Sealant leaves the cartridge of our dispensing robot through a plastic neck. This part joins the neck to the hose. 300 a year.

Datum: the joint face between neck and adapter.
- Above: the neck, 20 across, with an M15 x 1.5 male thread reaching 11 below the face. Its shoulder seals on this part.
- Below: a hose fitting with a G1/8 male thread, 6 long.

Neck and adapter stay joined while the cartridge is lifted out or dropped in. Both then slide through a 20.2 hole with an O-ring in it, whose free opening is 19.1. The joint passes that ring at every change and must not nick it. In use the adapter hangs below the hole.

It holds silicone sealant at up to 7 bar, and users unscrew it to clean out cured sealant.

The O-ring decides the outside. At 20 mm the body passes the hole with 0.1 all round. A square edge there would cut the ring, so the top tapers at 15° over 2.5 mm down to 18.7. That is smaller than the ring's opening of 19.1, so the ring always meets a slope. A 3 mm radius blends the slope into the cylinder.

The top face that remains is about 1.8 wide, enough for the neck's shoulder to seal on.

It is turned from 303 bar and tapped from both ends. Stainless steel bears repeated unscrewing and scraping, and keeps the smooth surface that the ring needs.

The M15 thread is 12 deep, so the neck's end stays 1 mm short of the thread's end and the shoulder always closes first. The G1/8 thread meets it from below, so the bore can be scraped clean right through. The body is 24 long and narrows to 16 at the hose.

Round all over, the adapter would give a spanner no hold. Cured sealant can grip it too hard for bare fingers, and pliers would score the surface that passes the ring. So it has two flats, 14 across, reaching 8 up from the hose end, and 2.1 of wall is left round the G1/8 thread. A rubber strap wrench holds the neck meanwhile.

The body is a straight 16 along the flats, so their edges stay over 1.5 inside the ring's opening all round. On an even taper from the hose end to the end of the M15 thread they would reach 18.7, only 0.2 inside it, and could catch the ring when the cartridge is dropped in off centre. Above the flats the body widens at 15° to the full 20, with the same 3 mm blend as at the top, and keeps at least 1.5 of wall round the M15 thread.

The model, in build123d:

```python
"""Outlet adapter."""

import math
from build123d import *

G18 = 9.73  # G1/8, ISO 228
TAP_DRILL = {3: 2.5, 4: 3.3, 5: 4.2, 6: 5, 8: 6.8, G18: 8.8, 10: 9, 15: 13.5}
ADAPTER_L, ADAPTER_D, ADAPTER_THREAD_L, ADAPTER_RUN_OUT = 24, (20, 16), 12, 2.5
NOZZLE_SOCKET = ADAPTER_THREAD_L + ADAPTER_RUN_OUT
RAMP_L, RAMP_ANGLE, RAMP_BLEND = 2.5, 15, 3  # lead-ins to ISO 3601-2: the seam of neck and adapter passes the O-ring at each change of cartridge
RAMP_D = ADAPTER_D[0] - 2 * RAMP_L * math.tan(math.radians(RAMP_ANGLE))
ADAPTER_FLATS = (14, 8)  # for a spanner: across, and up from the hose end
FLATS_TOP = ADAPTER_FLATS[1] - ADAPTER_L  # the body is straight up to here, which keeps the flats' edges off the O-ring
LOWER_RAMP_TOP = FLATS_TOP + (ADAPTER_D[0] - ADAPTER_D[1]) / 2 / math.tan(math.radians(RAMP_ANGLE))


def turned(*outline, mode=Mode.ADD):
    """A body of revolution about z through (diameter, z) points."""
    with BuildSketch(Plane.XZ) as half:
        Polygon(*[(d / 2, z) for d, z in outline], align=None)
    revolve(half.sketch, Axis.Z, mode=mode)


def nozzle_seat(depth):
    return [(TAP_DRILL[15], -depth), (TAP_DRILL[15], -ADAPTER_THREAD_L), (15, -ADAPTER_THREAD_L), (15, 0)]  # M15 x 1.5


def blend(body, d, z):
    """Rounds the edge of diameter d where a lead-in meets the cylinder."""
    fillet([e for e in body.edges().filter_by(GeomType.CIRCLE) if math.dist((2 * e.radius, e.arc_center.Z), (d, z)) < 0.01], RAMP_BLEND)


with BuildPart() as adapter:
    turned((RAMP_D, 0), (ADAPTER_D[0], -RAMP_L), (ADAPTER_D[0], LOWER_RAMP_TOP), (ADAPTER_D[1], FLATS_TOP), (ADAPTER_D[1], -ADAPTER_L), (G18, -ADAPTER_L), (G18, -NOZZLE_SOCKET),
           *nozzle_seat(NOZZLE_SOCKET))
    blend(adapter, ADAPTER_D[0], -RAMP_L)
    blend(adapter, ADAPTER_D[0], LOWER_RAMP_TOP)
    with Locations(*[(s * (ADAPTER_FLATS[0] + ADAPTER_D[0]) / 2, 0, -ADAPTER_L) for s in (-1, 1)]):  # the two flats
        Box(ADAPTER_D[0], ADAPTER_D[0], ADAPTER_FLATS[1], align=(Align.CENTER, Align.CENTER, Align.MIN), mode=Mode.SUBTRACT)

result = adapter.part
```
